A benchtop vacuum oven dries three trays at once on loose shelves stacked in its chamber. This shelf carries the second tray; an identical one standing on it carries the third.

- Each tray is 250 mm wide, 400 mm long and 80 mm high, and weighs 8 kg. A tray must slide in under the shelf with at least 8 mm of height to spare.
- The lower one stands on a flat deck, 298 mm wide and 460 mm long, 23 mm above the chamber's floor. It also bears the upper one with its tray, about 9 kg.
- The chamber is 305 mm wide and high, with 496 mm of usable depth. Its mouth is 301 mm square and begins 2 mm above the floor.
- Users lift the shelves out whole, without tools, to make room for a large load.
- It works at up to 200 °C under vacuum, in solvent and water vapour, and must not give off gas.
- 800 are needed a year.

Three trays have to share the height above a deck at 23 mm. A shelf 95 mm high leaves 93.5 mm under its deck, and two of them put the top deck at 213 mm, 90 mm below the mouth's upper edge.

The shelf is one folded bridge of 1.5 mm aluminium 5052, laser-cut and bent. This grade takes the 1.5 mm inside radius, and the shelf weighs under 1 kg. It stays bare, because a coating could give off gas in the vacuum.

It is 298 mm wide, so it passes the 301 mm mouth with 1.5 mm each side. The feet turn inward by 21 mm and leave 256 mm between them for the 250 mm tray; 25 mm feet would leave only 248 mm. Their corners are rounded to 15 mm, which leads the tray in.

With 80 N spread over 250 mm in the middle of a 295 mm span, the deck sees 3,400 / (400 × 1.5² / 6) = 23 MPa.

The same load makes the deck sag in the middle by 80 × (8 × 295³ − 4 × 295 × 250² + 250³) / (384 × 70,000 × 400 × 1.5³ / 12) = 3.9 mm. Under a laden deck a tray then has 93.5 − 3.9 − 80 = 9.6 mm to spare. A shelf 92 mm high would leave only 6.6 mm, 1.4 mm short of the 8 mm needed. On the top deck, the third tray still passes 10 mm below the mouth's upper edge.

CAD program (build123d, mm):

```python
"""Tall shelf."""

from math import radians, tan
from build123d import *

SHELF_W = 298
SHELF_L = 460
SHELF_T = 1.5
SHELF_RETURN = 21
TALL_H = 95  # a tray clears the deck above it even when that sags under load


def fold(t, *points):
    """Section of a sheet that lies left of the line through the points; inside radii are t."""
    line = [Vector(p) for p in points]
    ways = [(b - a).normalized() for a, b in zip(line, line[1:])]
    with BuildSketch() as section:
        with BuildLine():
            for lift in (Vector(), Vector(0, 0, t)):
                here = line[0] + lift.cross(ways[0])
                for corner, a, b in zip(line[1:], ways, ways[1:]):
                    setback = (2 * t if a.cross(b).Z > 0 else t) * tan(radians(a.get_angle(b) / 2))
                    flat = Line(here, corner - a * setback + lift.cross(a))
                    here = corner + b * setback + lift.cross(b)
                    TangentArc(flat @ 1, here, tangent=a)
                Line(here, line[-1] + lift.cross(ways[-1]))
            for i in (0, -1):
                Line(line[i], line[i] + lift.cross(ways[i]))
        make_face()
    return section.sketch


def band(plane, section, start, end):
    """The section, drawn out along the plane's normal."""
    return extrude(plane.offset(start) * section, end - start, plane.z_dir, mode=Mode.PRIVATE)


height = TALL_H

half = SHELF_W / 2
with BuildPart() as shelf:
    add(band(Plane.YZ, fold(SHELF_T, (half - SHELF_RETURN, 0), (half, 0), (half, height), (-half, height), (-half, 0),
                            (SHELF_RETURN - half, 0)), -SHELF_L, 0))
    fillet([e for e in shelf.edges().filter_by(Axis.Z) if abs(e.center().Y) < half - SHELF_RETURN + 1], 15)

result = shelf.part
```
